Two identical beams, front and rear, carry the worktop of a laboratory pipetting machine and tie its end plates together. Please design the beam; 300 a year.

Datum: x 0 at mid-length, y 0 on the pillars' axis, z 0 on the pillars' tops.
- Pillars: 30 mm round, at x ±850, each with an M8 thread in its top. Only the space above is open for a tool.
- End plates: inner faces at x ±935, 9 mm holes at y 0, z 28 and 72.
- Worktop: rests on plastic strips at z 100. M4 screws come down through both at x ±67.5, ±382.5, ±517.5 and ±832.5, y 0, and reach 6 mm below z 100.
- A thin guard sheet lies against the front beam at y -25, with 4.5 mm holes at x ±250 and ±750, z 50.

Worst load is 35 kg at mid-length on one beam; sag at most 0.5 mm. The end plates also hang up to 800 N on each beam end. Indoors, 15 to 30 °C.

Sag over the 1,700 mm between pillars sets the section. I use a hollow aluminium extrusion, 50 x 100 mm with 5 mm walls. The walls alone give 1.74 million mm⁴, so 35 kg sags it 343 x 1,700³ / (48 x 69,000 x 1.74 million) = 0.29 mm.

Two inner webs at z 28 and 72 each carry a round port with a 6.8 mm bore. That is the tapping size for M8, so the end plates' screws need no end blocks, only threads 24 mm deep.

The pillar screws clamp the bottom wall from inside. At x ±850 an 18 mm hole runs down through the top wall and both webs for the 13 mm screw head and its key. The end load bends the beam there: 800 N x 85 mm = 68 N·m, under 3 MPa even with the holes.

The strips' and the guard's M4 threads go through the 5 mm walls, seven pitches deep. Both beams get all the holes, so they are interchangeable. The length is sawn, 1,870 mm, and the beam is anodised.

CAD program (build123d, mm):

```python
"""Base beam, drawn about its centre: z 0 of the solid lies 50 mm above the pillars' tops."""

from collections import namedtuple
from build123d import *

SEAM = 935
THIN = 1.5
RISER_X = 850
BEAM_HIGH = 100
BEAM_WIDE = 50
BEAM_WALL = 5
PORT_Z = 22
DECK = 1000
DECK_THICK = 6
GUIDE_BASE = 4
BASE_Y, BASE_Z = (-285, 160), DECK - DECK_THICK - GUIDE_BASE - BEAM_HIGH / 2
TRACK = 22.5
GUIDE_TRACKS = 20
X, Y, Z = Vector(1, 0, 0), Vector(0, 1, 0), Vector(0, 0, 1)
HERE, SIDES = [Location()], (-1, 1)
Screws = namedtuple("Screws", "code places")
CLEARANCE = {2: 2.4, 2.5: 2.9, 3: 3.4, 4: 4.5, 5: 5.5, 6: 6.6, 8: 9}
ACCESS = {4: 10, 5: 12, 8: 18}  # for a screw that sits inside a tube
COARSE = {2: 0.4, 2.5: 0.45, 3: 0.5, 4: 0.7, 5: 0.8, 6: 1, 8: 1.25, 12: 1.75}


def facing(way, points):
    """Places at the points, with z along the way."""
    return [Plane(p, z_dir=way).location for p in points]


def both_ends(x, points, way=1):
    """Places at -x and +x for each (y, z), with z outward (way 1) or inward (-1)."""
    return [p for s in SIDES for p in facing(X * s * way, [(s * x, *yz) for yz in points])]


RISERS = [(s * RISER_X, y) for s in SIDES for y in BASE_Y]
BASE_BEAMS = [Pos(0, y, BASE_Z) for y in BASE_Y]
GUIDE_X = [(k - 1.5) * GUIDE_TRACKS * TRACK for k in range(4)]
GUIDES = [Pos(x, y, DECK - DECK_THICK - GUIDE_BASE) * Rot(0, 0, a) for y, a in zip(BASE_Y, (0, 180)) for x in GUIDE_X]
SKIRT_Y = BASE_Y[0] - BEAM_WIDE / 2 - THIN
BASE_SCREWS = Screws("ISO4762 M8x20", facing(Z, [(*p, BASE_Z - BEAM_HIGH / 2 + BEAM_WALL) for p in RISERS]))
GUIDE_HOLES = [Pos(s * 7 * TRACK, 0, GUIDE_BASE + DECK_THICK) for s in SIDES]
GUIDE_SCREWS = Screws("ISO10642 M4x16", [guide * p for guide in GUIDES for p in GUIDE_HOLES])
SKIRT_SCREWS = Screws("ISO7380 M4x8", facing(-Y, [(x, SKIRT_Y, BASE_Z) for x in range(-750, 751, 500)]))
CUT, HANGING, STANDING = Mode.SUBTRACT, (Align.CENTER, Align.CENTER, Align.MAX), (Align.CENTER, Align.CENTER, Align.MIN)


def rod(d, start, end, places=HERE, mode=Mode.ADD):
    with Locations(*(p * Pos(0, 0, min(start, end)) for p in places)):
        Cylinder(d / 2, abs(end - start), align=STANDING, mode=mode)


def holes(d, depth, places):
    rod(d, -depth, 0, places, CUT)


def size(screws):
    return map(float, screws.code.split(" M")[1].split("x"))


def tapped(*patterns):
    for screws in patterns:
        d, length = size(screws)
        holes(d, length + 4 * COARSE[d], screws.places)


def cleared(*patterns):
    for screws in patterns:
        d, length = size(screws)
        holes(CLEARANCE[d], length, screws.places)
        if "10642" in screws.code:
            with Locations(*screws.places):
                Cone(d / 2, 1.12 * d, 0.62 * d, align=HANGING, mode=CUT)


def within(frame, screws, places=None):
    """The pattern as a piece at the frame sees it."""
    return Screws(screws.code, places or [frame.inverse() * p for p in screws.places])


def beam_section(high=BEAM_HIGH, ports=(-PORT_Z, PORT_Z)):
    """A hollow extrusion with a web and a screw port at each of these heights."""
    with BuildSketch() as section:
        RectangleRounded(BEAM_WIDE, high, 3)
        RectangleRounded(BEAM_WIDE - 2 * BEAM_WALL, high - 2 * BEAM_WALL, 2, mode=CUT)
        with Locations(*((0, z) for z in ports)):
            Rectangle(BEAM_WIDE - BEAM_WALL, 4)
            Circle(8)
            Circle(3.4, mode=CUT)
    return section.sketch


def beam_blank(section, ports=(-PORT_Z, PORT_Z)):
    extrude(Plane.YZ * section, SEAM, both=True)
    holes(8, 24, both_ends(SEAM, [(0, z) for z in ports]))


with BuildPart() as beam:
    beam_blank(beam_section())
    tapped(within(BASE_BEAMS[0], GUIDE_SCREWS), within(BASE_BEAMS[0], SKIRT_SCREWS))
    cleared(within(BASE_BEAMS[0], BASE_SCREWS))
    holes(ACCESS[8], BEAM_HIGH - BEAM_WALL - 10, [Pos(s * RISER_X, 0, BEAM_HIGH / 2) for s in SIDES])

result = beam.part
```
